A walking robot's leg hangs from the pelvis on a fore-and-aft roll axis. The servo's horn holds it in front; this lug holds it behind, on a bearing. Two per robot, twenty a year.

Datum: the roll axis, and the rear face of the pelvis plate.
- Bearing F693ZZ, 8 mm outside, with a 9.5 mm flange. It is clamped to the pelvis, and the flange's front side is 7.4 mm behind the plate. The leg must stay free to float along the axis, since the horn locates it.
- The lug's front face must be 4 mm behind the plate.
- The leg's top plate is 6 mm thick, with its middle 26 mm below the axis. It offers two tabs 7 mm wide, 9.5 mm to each side of the axis.

Load: half the carried weight, 5 N, plus 18 N when a pitch servo stalls at 1.1 N m across the 60 mm between front and rear supports. The leg rolls by ±20°.

Only 3.4 mm lie between the lug's front face and the bearing's flange. Clear acrylic 3 mm thick leaves 0.4 mm of float, and 2.7 mm of the bearing sits in the sheet. The lead-in takes 0.3 mm of that. The load of 23 N then gives 23 / (8 × 2.4) = 1.2 MPa in the seat, so thin sheet is enough.

The outline is cut by laser. The 8 mm seat is reamed in a jig, because the bearing needs a truer bore, and has a small lead-in on both faces.

A nose of 12 mm radius surrounds the axis. Its flanks widen to 32 mm at the top plate, where two closed slots take the tabs with 0.1 mm a side for cement. The foot runs on 4 mm below the plate, so the slots are closed underneath.

An 18 × 10 mm window between seat and slots saves weight. It leaves 5 mm below the seat and almost 4 mm above the slots.

The part in CadQuery (millimetres):

```python
"""Hip idler lug. The origin lies on the roll axis in the middle of the sheet, 5.5 mm behind the pelvis plate; y points up."""

import math
import cadquery as cq

HIP_DROP = 72                    # hip roll to hip pitch
THIN = 3
THICK = 6
GAP = 0.1
CORNER = 1.5
WEB = 3
MOUTH = 0.3
SEAT_D = 8
NOSE = 12                        # radius round the roll axis
HIP_PLATE_Z = 46
HIP_LUG_W = 32
HIP_LUG_TAB = 7
HIP_LUG_TABS = (-9.5, 9.5)
HIP_LUG_FOOT = 4
HIP_LUG_WINDOW = (0, -14, 18, 10)


def slots(centres, width, height):
    """Slots for tabs of that size."""
    return (
        cq.Workplane("XY")
        .pushPoints(centres)
        .rect(width + 2 * GAP, height + 2 * GAP)
        .extrude(THIN, both=True)
    )


def window(x, y, width, height):
    return (
        cq.Workplane("XY", origin=(x, y, 0))
        .rect(width, height)
        .extrude(THIN, both=True)
        .edges("|Z")
        .fillet(WEB)
    )


def lug(left, right, shoulder, base):
    """A lug round the origin, whose flanks run down to a base from left to right."""
    def touch(x, way):
        angle = math.atan2(shoulder, x) + way * math.acos(NOSE / math.hypot(x, shoulder))
        return NOSE * math.cos(angle), NOSE * math.sin(angle)
    return (
        cq.Workplane("XY")
        .moveTo(left, base)
        .lineTo(right, base)
        .lineTo(right, shoulder)
        .lineTo(*touch(right, 1))
        .threePointArc((0, NOSE), touch(left, -1))
        .lineTo(left, shoulder)
        .close()
        .extrude(THIN / 2, both=True)
        .edges("|Z")
        .edges("<Y")
        .fillet(CORNER)
    )


plate = HIP_PLATE_Z - HIP_DROP
piece = (
    lug(-HIP_LUG_W / 2, HIP_LUG_W / 2, plate + THICK / 2, plate - THICK / 2 - HIP_LUG_FOOT)
    .cut(slots([(x, plate) for x in HIP_LUG_TABS], HIP_LUG_TAB, THICK))
    .cut(window(*HIP_LUG_WINDOW))
)

# Bearing seat, with a lead-in on both faces.
for side in (">Z", "<Z"):
    piece = (
        piece.faces(side)
        .workplane(origin=(0, 0, 0))
        .cskHole(SEAT_D, SEAT_D + 2 * MOUTH, 90)
    )

result = piece
```
